In a geared joint drive, a small ball bearing locates the input shaft. The gear's wave generator pulls and pushes that shaft along its axis with up to 70 N, and something must keep the bearing from leaving its housing. Levels count from the bearing's open face, positive into the housing.

- Bearing: 12 x 24 x 6 mm. Touch only its outer ring, whose face runs from 20.2 to 24 mm diameter; the inner ring turns.
- Housing: aluminium, with a round recess of 42.2 mm diameter, from level 0 to a flat floor at 1.7. The bearing's seat starts at that floor, and there is 5.1 mm of metal behind it.
- The wave generator turns at level -1.2, and is 48 mm across. Stay at least 0.3 mm clear of it.
- Greased, closed space; must come off for a bearing change.
- 400 a year.

The room is 1.7 mm of recess plus 0.9 in front of it, so this is a flat ring, 2.5 mm thick and 42 across. I turn it from 7075 tube and part it off.

A lip 0.8 thick with a 21 mm bore laps the outer ring by 1.5 mm all round and stays well clear of the inner one. At 70 N the lip's shear is 70 / (π x 24 x 0.8) = 1.2 MPa. Behind it the bore opens to 24.2, which clears the bearing, so the housing alone centres it. The front stands at -0.8, 0.4 mm from the wave generator.

No screw head may stand proud, so three M3 countersunk screws hold it. Their heads are 6.7 wide and sink 1.7 into the 2.5. On a 33 mm circle, midway across the ring, they leave about 1 mm of metal on either side.

CAD program (build123d, mm):

```python
"""Bearing retainer. The bearing's open face, level 0, lies at z = 44.7, and Z points into the housing."""

import math
from build123d import *

CLEAR = {2.5: 2.9, 2.9: 3.2, 3: 3.4, 4: 4.5, 5: 5.5, 6: 6.6, 8: 8.4}
INPUT_BEARING_Z = 44.7
RETAINER_D, RETAINER_Z, RETAINER_TOP, RETAINER_PCD, RETAINER_SCREWS = 42, 43.9, 46.4, 33, 3  # keeps the input bearing in its seat against the wave generator's pull


def polar(r, angle, at=(0, 0)):
    return at[0] + r * math.cos(math.radians(angle)), at[1] + r * math.sin(math.radians(angle))


def bolt_circle(pcd, count, first=0.0, at=(0, 0)):
    return [polar(pcd / 2, first + 360 * k / count, at) for k in range(count)]


def disc(d, at=(0, 0)):
    return Face(Wire.make_circle(d / 2)).moved(Pos(*at))


def pad(faces, z0, z1, on=Plane.XY, mode=Mode.ADD):
    """Extrudes sketch faces between two levels of a plane."""
    faces = faces if isinstance(faces, list) else [faces]
    return extrude([f.moved(on.location * Pos(0, 0, z0)) for f in faces], amount=z1 - z0, dir=on.z_dir, mode=mode)


def pocket(faces, z0, z1, on=Plane.XY):
    pad(faces, z0, z1, on, Mode.SUBTRACT)


def holes(points, d, z0, z1, on=Plane.XY):
    pocket([disc(d, p) for p in points], z0, z1, on)


def funnel(points, d, face, depth, on=Plane.XY):
    """A 90 degree countersink or lead-in, d across at the level face."""
    cone = Solid.revolve(Face(Wire.make_polygon([(0, 0, face), (d / 2, 0, face), (d / 2 - abs(depth), 0, face + depth), (0, 0, face + depth)])), 360, Axis.Z)
    add([cone.moved(on.location * Pos(*p)) for p in points], mode=Mode.SUBTRACT)


def countersunk(points, m, face, depth, on=Plane.XY):
    """For ISO 10642 screws."""
    holes(points, CLEAR[m], face, face + depth, on)
    funnel(points, 2.24 * m, face, math.copysign((2.24 * m - CLEAR[m]) / 2, depth), on)


def chamfered(profile):
    """A turned section of (diameter, z) points; a third number chamfers that corner."""
    points = []
    for k, p in enumerate(profile):
        if len(p) == 2:
            points.append(p)
            continue
        for q in (profile[k - 1], profile[(k + 1) % len(profile)]):
            f = p[2] / math.hypot((q[0] - p[0]) / 2, q[1] - p[1])
            points.append((p[0] + (q[0] - p[0]) * f, p[1] + (q[1] - p[1]) * f))
    return points


def turn(profile, mode=Mode.ADD, axis=Axis.Z, at=Location()):
    points = [(d / 2, 0, z) if axis == Axis.Z else (d / 2, z, 0) for d, z in chamfered(profile)]
    revolve(Face(Wire.make_polygon(points)).moved(at), axis.located(at), mode=mode)


CAP_LIP = 21
RETAINER_PROFILE = [(CAP_LIP, RETAINER_Z), (RETAINER_D, RETAINER_Z), (RETAINER_D, RETAINER_TOP, 0.3), (24.2, RETAINER_TOP, 0.3), (24.2, INPUT_BEARING_Z), (CAP_LIP, INPUT_BEARING_Z)]
RETAINER_HOLES = bolt_circle(RETAINER_PCD, RETAINER_SCREWS)

with BuildPart() as retainer:
    turn(RETAINER_PROFILE)
    countersunk(RETAINER_HOLES, 3, RETAINER_Z, RETAINER_TOP - RETAINER_Z)

result = retainer.part
```
